A waitress figure holds a tray, and this part is the visible left forearm with its open hand; the load itself runs through a steel tube inside, so the part bears only its own weight, knocks and wiping. From the elbow's centre, the 20 mm tube starts 16 mm outboard at the same height and runs to a point 40 mm inboard, 235 ahead and 158 up, where it meets the tray; its first 48 mm are taken up by a bend. The tray's flat underside is 158 mm up, with its front edge 323 mm ahead and its outer edge 30 mm outboard. The upper arm, about 67 mm thick and leaning 16° back as it rises, ends in a ball of 74 mm round the elbow, already in place when this part is slid on from the hand's end; 150 a year.

A hand with fingers has undercuts on every side, and at 150 a year I print it in resin, then sand and paint it. Arm and hand are one piece, so no seam crosses the wrist.

It's a shell with a 2.5 mm wall. Three inner ribs, 90, 175 and 225 mm along the tube, have 20.3 mm bores and are glued to it. The first lies well past the bend, so the part slides on in a straight line. The bore goes on through the palm, so that the steel and not the hand meets the tray.

The palm and fingers are cut flat 0.5 mm under the tray. The cut opens the hollow too: most of the palm is a hole, about 57 mm long and up to 68 mm wide, which the tray hides. They seem to hold it but never carry it, so the resin can't crack under a full load. The fingers end short of the tray's front edge.

At the elbow the shell is hollowed to the shape of the ball and the arm above it, and a cuff 75 mm across covers the joint. The part is open there, so it prints hand up and the liquid resin drains out. The hollow is 0.3 mm larger all round than ball and arm: with no play, 0.2 mm of paint and print error on the radius would hold the part 0.6 mm off along the tube, and take 0.3 mm of the palm's 0.5 mm gap.

The part in CadQuery (millimetres):

```python
"""Forearm left. The origin lies on the floor under the figure's middle: x points outboard, -y ahead and z up. The elbow's centre is at ELBOW."""

import math
import cadquery as cq

PRINT_WALL = 2.5
ELBOW = cq.Vector(155, -82, 862)
ARM_ROWS = [(862, 33, 34, 34, 2.0, 0, 155, -82), (920, 32, 34, 34, 2.0, 0, 162, -65), (1000, 31, 37, 37, 2.0, 0, 171, -42), (1045, 30, 39, 39, 2.1, 0, 176, -30),
            (1090, 29, 41, 41, 2.2, 0, 179, -17), (1120, 37, 43, 43, 2.3, 0, 171, -8), (1150, 47, 42, 42, 2.4, 0, 160, -2), (1172, 51, 36, 36, 2.4, 0, 148, 0),
            (1186, 43, 25, 25, 2.3, 0, 138, 0), (1194, 18, 11, 11, 2.0, 0, 130, 0)]
ELBOW_R = 37
RIB_PLAY = 0.15
ELBOW_PLAY = 0.3  # all round the ball and the upper arm, for paint and print error
FOREARM_YAW, FOREARM_RISE, CUFF = 9, 34, (13, 20, 37.5)  # the cuff ring's start, end and radius
FOREARM_ROWS = [(15, 10, 34, 34, 34), (58, 39, 34, 34, 34), (104, 70, 34, 32, 32), (145, 98, 34, 30, 29), (166, 112, 33, 29, 27.5),
                (180, 121, 32, 35, 31), (198, 133, 27, 39, 29), (222, 143, 17, 42, 24), (247, 150, 7, 41, 19), (266, 155, 0, 36, 11)]
FINGERS, FINGER_R, THUMB = ((-26, 284), (-9, 296), (9, 300), (26, 292)), 9, ((30, 205), (47, 250))  # offset and reach
PALM_GAP, FOREARM_RIBS = 0.5, (90, 175, 225)  # the hands stay clear of the tray, which lies on steel
TRAY_Z = 1020
TUBE_D = 20
TUBE_TIP = cq.Vector(124, -280, 995)
FLANGE_X = 151
BAR_FLANGE_T = 4
ARM_FLANGE_T = 6
TUBE_X = FLANGE_X + BAR_FLANGE_T + ARM_FLANGE_T + TUBE_D / 2
TUBE_CORNER = cq.Vector(TUBE_X, ELBOW.y, ELBOW.z)
UP = (True, True, False)
FAR = 1000


def smooth(rows, count):
    """Rows at even steps, on curves that pass through the given ones and never overshoot them."""
    steps = [math.hypot(b[0] - a[0], max(abs(v - u) for u, v in zip(a[1:4], b[1:4]))) for a, b in zip(rows, rows[1:])]
    rates = [[(v - u) / h for u, v in zip(a, b)] for a, b, h in zip(rows, rows[1:], steps)]
    slopes = [rates[0], *([2 * p * q / (p + q) if p * q > 0 else 0 for p, q in zip(a, b)] for a, b in zip(rates, rates[1:])), rates[-1]]
    out = []
    for i in range(count):
        s, k = i * sum(steps) / (count - 1), 0
        while k < len(steps) - 1 and s > steps[k]:
            s, k = s - steps[k], k + 1
        t, h = s / steps[k], steps[k]
        out.append([(1 + 2 * t) * (1 - t) ** 2 * a + t * (1 - t) ** 2 * h * p + t * t * (3 - 2 * t) * b + t * t * (t - 1) * h * q for a, b, p, q in zip(rows[k], rows[k + 1], slopes[k], slopes[k + 1])])
    return out


def section(row, count, first):
    """Points round one level section, from the point number first."""
    z, half, front, back, full, _, cx, cy = row
    points = []
    for k in range(first, first + count):
        c, s = math.cos(2 * math.pi * k / count), math.sin(2 * math.pi * k / count)
        r = (abs(c) ** full + abs(s) ** full) ** (-1 / full)
        points.append(cq.Vector(cx + half * r * c, cy + (back if s > 0 else front) * r * s, z))
    return points


def closed_spline(points):
    edge = cq.Edge.makeSpline(points, periodic=True, parameters=list(range(len(points) + 1)))
    return cq.Wire.assembleEdges([edge])


def body(rows, wall, levels, count, first=1):
    """A smooth solid through the rows; with a wall, the room that lies so far inside it."""
    grid = [section(row, count, first) for row in smooth(rows, levels)]
    wires = []
    for i, loop in enumerate(grid):
        low, high = grid[max(i - 1, 0)], grid[min(i + 1, levels - 1)]
        ways = [(high[k] - low[k]).cross(loop[(k + 1) % count] - loop[k - 1]).normalized() for k in range(count)]
        if i in (0, levels - 1):  # the ends stay level
            ways = [cq.Vector(v.x, v.y, 0) * (1 / (v.x ** 2 + v.y ** 2)) for v in ways]
        wires.append(closed_spline([p + v * wall for p, v in zip(loop, ways)]))
    return cq.Workplane(obj=cq.Solid.makeLoft(wires))


def circle(radius, count, start=0):
    return [(radius * math.cos(math.radians(start + 360 * k / count)), radius * math.sin(math.radians(start + 360 * k / count))) for k in range(count)]


def wrist_frame():
    """At the elbow, with -y toward the hand."""
    return cq.Location(ELBOW, cq.Vector(0, 0, 1), -FOREARM_YAW)


def along_forearm(distance):
    place = wrist_frame() * cq.Location((0, 0, 0), (1, 0, 0), 90 - FOREARM_RISE) * cq.Location((0, 0, distance))
    return cq.Workplane(cq.Plane(place))


def along_tube(distance):
    way = (TUBE_TIP - TUBE_CORNER).normalized()
    return cq.Workplane(cq.Plane(TUBE_CORNER + way * distance, None, way))


def upper_arm(wall=0):
    ball = cq.Workplane().sphere(ELBOW_R - wall).rotate((0, 0, 0), (0, 0, 1), 70).translate(ELBOW)
    return body(ARM_ROWS, wall, 20, 16, 3).union(ball)


def forearm_loft(rows, wall):
    wires = []
    for reach, rise, tilt, wide, thick in smooth(rows, 18):
        place = wrist_frame() * cq.Location((0, -reach, rise)) * cq.Location((0, 0, 0), (1, 0, 0), 90 - tilt)
        points = [cq.Vector((place * cq.Location((x * (wide - wall), y * (thick - wall), 0))).toTuple()[0]) for x, y in circle(1, 12, -60)]
        wires.append(closed_spline(points))
    return cq.Workplane(obj=cq.Solid.makeLoft(wires))


def finger(root, tip):
    length, r = (tip - root).Length, FINGER_R - 1.5
    up = cq.Vector(0, 0, 1)
    return (
        cq.Workplane(cq.Plane(root, up, up.cross(tip - root)))
        .moveTo(0, 0)
        .lineTo(FINGER_R + 1, 0)
        .lineTo(r, length)
        .threePointArc((r * math.sqrt(0.5), length + r * math.sqrt(0.5)), (0, length + r))
        .close()
        .revolve(360, (0, 0, 0), (0, 1, 0))
    )


def solid_end():
    """The length of the tube's solid end along its axis, from TUBE_TIP to the tray's underside."""
    return (TRAY_Z - TUBE_TIP.z) / (TUBE_TIP - TUBE_CORNER).normalized().z


def make_forearm_left():
    start, end, cuff = CUFF
    level = TRAY_Z - ELBOW.z - 2
    digits = [((x, FOREARM_ROWS[-2][0]), (x, reach)) for x, reach in FINGERS] + [THUMB]

    room = forearm_loft(FOREARM_ROWS[:-1], PRINT_WALL).union(
        along_forearm(0).cylinder(end + 2, FOREARM_ROWS[0][3] - PRINT_WALL - 0.5, centered=UP)
    )
    for distance in FOREARM_RIBS:  # ribs on the tube
        room = room.cut(along_tube(distance).cylinder(6, 60))

    ring = along_forearm(start).cylinder(end - start, cuff, centered=UP).edges("%CIRCLE").fillet(2.5)

    forearm = forearm_loft(FOREARM_ROWS, 0).union(ring)
    for (x0, y0), (x1, y1) in digits:
        root = cq.Vector((wrist_frame() * cq.Location((x0, -y0, level))).toTuple()[0])
        tip = cq.Vector((wrist_frame() * cq.Location((x1, -y1, level))).toTuple()[0])
        forearm = forearm.union(finger(root, tip))
    forearm = forearm.cut(room)

    # the open hand lies under the tray
    above = cq.Workplane(origin=(0, 0, TRAY_Z - PALM_GAP)).box(2 * FAR, 2 * FAR, FAR, centered=UP)
    forearm = forearm.cut(above).cut(upper_arm(-ELBOW_PLAY))

    # the tube and its solid end reach through the palm
    reach = (TUBE_TIP - TUBE_CORNER).Length + solid_end() + 2 * TUBE_D - FOREARM_RIBS[0]
    return forearm.cut(along_tube(FOREARM_RIBS[0] - 10).cylinder(reach, TUBE_D / 2 + RIB_PLAY, centered=UP))


result = make_forearm_left()
```
